- Touches one pole of a 14500 cell in an open holder, and with its twin at the other end is all that keeps the cell in.
- Datum: the floor of its slot, 0.6 mm above a 1.6 mm circuit board. The slot is 9.6 mm wide, and its back is 27.8 mm from the cell's middle. The slot is 1 mm deep, narrowing to 0.4 mm at the floor to hold the contact's foot. The walls before and behind it are open over 5.6 mm from 2 mm up.
- The cell's axis is 7.75 mm up. Cells are 49.2 to 50.5 mm long, with a button 5.1 mm across.
- Press with at least 4 N on the shortest cell, and no more than 15 N on the longest.
- Carries 3 A to a 1.7 mm plated hole in the board, just inside the slot's back.
- 20,000 a year.

The force has to survive 1.3 mm of spread in cell length, so the spring must be soft for its size. I stamp it in one piece from 301 strip, 0.3 mm thick and rolled to a proof stress of at least 1,500 MPa, and plate it with nickel so that the tail solders. Its bends run across the rolling direction, as strip this hard can crack in bends along it.

A frame 9.4 by 14.4 mm fills the slot. From its sill rises a tongue 7.8 mm long that leans 29° toward the cell. It tapers from 5 to 1.8 mm, which spreads the bending along it. Free tongues stand 48.2 mm apart, so a 50.3 mm cell presses each back 1.05 mm, the shortest 0.5 mm and the longest 1.15 mm. With its foot held fast, a tongue 5 mm wide throughout would take 3 × 190,000 × 0.01125 / (7.5² × 8.1) = 14 N/mm, and the taper brings that down to about 12. So that cell gets 13 N, the shortest 6 N and the longest 14 N, which is 1 N under the limit.

At 14 N the foot of the tongue sees 14 × 7.5 / (5 × 0.3² / 6) = 1,400 MPa, which the strip's 1,500 MPa covers. In 0.35 mm strip, even at a lean of 28°, the tongue would take 19 N/mm and give the longest cell 21 N, which is 6 N over the limit. Its foot would see 21 × 7.5 / (5 × 0.35² / 6) = 1,540 MPa, and full-hard 301 yields at about 965 MPa, so it would take a set. In 0.3 mm strip a lean of 28° would give the shortest cell 4.6 N, and 0.05 mm of play at the tip would use up all that it has over 4 N. So that the thinner foot has no more play than before, I ask the holder's designer to narrow the slot from 0.4 to 0.35 mm at its floor. The tip bends back by 75°, so a cell coming down from above slides over a round crest.

The tail is 1.4 mm wide and reaches 1.4 mm below the board.

CAD program (CadQuery, mm):

```python
"""Cell contact. A frame with a tapered spring tongue that leans toward +y, and a solder tail below z = 0.

Drawn free. The cell presses it back 1.05, with about 13 N, and the shortest cell 0.5, with 6 N. The strip is 301 with a proof stress of at least 1,500 MPa."""

from math import cos, radians, sin, tan
import cadquery as cq

GUIDE_HEEL = 2
CONTACT_W, CONTACT_H, CONTACT_T, CONTACT_BEND_R = 9.4, 14.4, 0.3, 1.4
FRAME_WINDOW_W, FRAME_SILL, FRAME_LINTEL, FRAME_RELIEF = 6.6, 1.6, 1.2, 0.35
TONGUE_W, TIP_W, TONGUE_ROOT, TONGUE_L, TONGUE_LEAN, TIP_L, TIP_BEND = 5, 1.8, 2.9, 7.8, 29, 2.3, 75
TAIL_W = 1.4
TAIL_L = 3.6

lean, back, bend = radians(TONGUE_LEAN), radians(TONGUE_LEAN - TIP_BEND), CONTACT_BEND_R + CONTACT_T / 2
root, slope = cq.Vector(CONTACT_T / 2, TONGUE_ROOT), cq.Vector(sin(lean), cos(lean))
crest = root + slope * TONGUE_L
up, tip = cq.Vector(0, 1), cq.Vector(sin(back), cos(back))
root_setback, tip_setback = bend * tan(lean / 2), bend * tan(radians(TIP_BEND / 2))
wide, narrow = (root + slope * root_setback).y, (crest - slope * tip_setback).y

window_h = CONTACT_H - FRAME_SILL - FRAME_LINTEL
window = (
    cq.Workplane("XZ")
    .center(0, FRAME_SILL + window_h / 2)
    .rect(FRAME_WINDOW_W, window_h)
    .extrude(-CONTACT_T)
    .edges("|Y")
    .fillet(FRAME_RELIEF)
)
heel = cq.Workplane("XZ").center(0, GUIDE_HEEL / 2).rect(TONGUE_W, GUIDE_HEEL).extrude(-CONTACT_T)
tail = (
    cq.Workplane("XZ")
    .center(0, -TAIL_L / 2)
    .rect(TAIL_W, TAIL_L)
    .extrude(-CONTACT_T)
    .edges("|Y")
    .edges("<Z")
    .fillet(0.5)
)
frame = (
    cq.Workplane("XZ")
    .center(0, CONTACT_H / 2)
    .rect(CONTACT_W, CONTACT_H)
    .extrude(-CONTACT_T)
    .edges("|Y")
    .fillet(0.4)
    .cut(window)
    .union(heel)
    .edges("|Y")
    .filter(lambda e: abs(e.Center().z - FRAME_SILL) < 0.01 and abs(e.Center().x) < TONGUE_W / 2 + 0.01)
    .fillet(FRAME_RELIEF)
    .union(tail)
)

# Ends of the straight runs on the strip's centre line, each with its direction
stations = [
    (cq.Vector(root.x, GUIDE_HEEL), up),
    (root - up * root_setback, up),
    (root + slope * root_setback, slope),
    (crest - slope * tip_setback, slope),
    (crest + tip * tip_setback, tip),
    (crest + tip * TIP_L, tip),
]
front = [(p.x + d.y * CONTACT_T / 2, p.y - d.x * CONTACT_T / 2) for p, d in stations]
rear = [(p.x - d.y * CONTACT_T / 2, p.y + d.x * CONTACT_T / 2) for p, d in stations]
strip = (
    cq.Workplane("YZ")
    .moveTo(*front[0])
    .lineTo(*front[1])
    .tangentArcPoint(front[2], relative=False)
    .lineTo(*front[3])
    .tangentArcPoint(front[4], relative=False)
    .lineTo(*front[5])
    .lineTo(*rear[5])
    .lineTo(*rear[4])
    .tangentArcPoint(rear[3], relative=False)
    .lineTo(*rear[2])
    .tangentArcPoint(rear[1], relative=False)
    .lineTo(*rear[0])
    .close()
    .extrude(TONGUE_W / 2, both=True)
)
side = [(TONGUE_W / 2, 0), (TONGUE_W / 2, wide), (TIP_W / 2, narrow), (TIP_W / 2, CONTACT_H)]
taper = (
    cq.Workplane("XZ")
    .polyline(side + [(-x, z) for x, z in reversed(side)])
    .close()
    .extrude(TONGUE_L, both=True)
)

result = frame.union(strip.intersect(taper))
```
